- Clamps the inner rings of two ball bearings on a robot's turning spindle, and holds a 50 N spring preload.
- Datum: top face of the upper inner ring, z 0.
- Spindle thread: M20 x 1, full from z 1.0 to 3.8.
- Inner ring: 20 mm bore, 23.8 mm outside. The outer ring begins at 24 mm, stands still, and must not be touched.
- Housing bore round the nut: 33 mm.
- A 40 mm pulley is fitted later, with its underside at z 4.5; until then the nut is open from above.
- The ring must be pressed square, or the spindle runs out.
- Clean air, greased bearings. Make 120 a year.

Between the ring and the later pulley there are 4.5 mm, so the nut is 4 mm high. Its lowest 0.5 mm is a foot of 23 mm, which presses on the inner ring and stays clear of the outer one. Above that it widens to 31 mm and turns freely in the 33 mm bore.

That leaves only 1 mm all round, too little for the wall of a socket on a hexagon. Four holes, 2 mm across and 2 mm deep on a 13 mm radius, take a pin spanner from above instead.

I turn it from stainless 303 bar. The foot's face and the thread are cut in one set-up, which is what keeps the clamp square. Fewer than three full threads engage, but with 50 N of preload and ordinary tightening that is enough. The nut goes on with threadlocker, so that it doesn't work loose as the spindle turns to and fro. The finish is passivation, with no plating to flake.

CAD program (FreeCAD, mm):

```python
"""Lock nut. Clamps the inner rings of the main bearings; it takes a pin spanner."""

import math
import FreeCAD as App
import Part
from FreeCAD import Vector

ABUTMENTS, RAISED = {"6804": (23, 29)}, 0.5  # shoulders for the inner and the outer ring, and how high they stand
EDGE = 0.2  # on turned corners
NUT_D = 31
NUT_HEIGHT = 4
NUT_PIN_R = 13
NUT_PIN = (2, 2)
TUBE_D = 20


def ring(radius, count):
    """Points evenly round a circle."""
    return [polar(radius, 360 * k / count) for k in range(count)]


def polar(radius, angle):
    return radius * math.cos(math.radians(angle)), radius * math.sin(math.radians(angle))


def turned(points):
    """Revolves a closed half section of (radius, z) about Z."""
    corners = [Vector(r, 0, z) for r, z in points]
    section = Part.Face(Part.makePolygon(corners + corners[:1]))
    return section.revolve(Vector(0, 0, 0), Vector(0, 0, 1), 360)


def holes(shape, points, z, d, depth):
    pins = [Part.makeCylinder(d / 2, depth, Vector(x, y, z - depth)) for x, y in points]
    return shape.cut(pins)


NUT_PINS = ring(NUT_PIN_R, 4)

bore_r = TUBE_D / 2
shoulder_r = ABUTMENTS["6804"][0] / 2
nut_r = NUT_D / 2

nut = turned([
    (bore_r, 0),
    (shoulder_r - EDGE, 0),
    (shoulder_r, EDGE),
    (shoulder_r, RAISED),
    (nut_r - EDGE, RAISED),
    (nut_r, RAISED + EDGE),
    (nut_r, NUT_HEIGHT - EDGE),
    (nut_r - EDGE, NUT_HEIGHT),
    (bore_r, NUT_HEIGHT),
])
nut = holes(nut, NUT_PINS, NUT_HEIGHT, *NUT_PIN)

result = nut
Part.show(result)
```
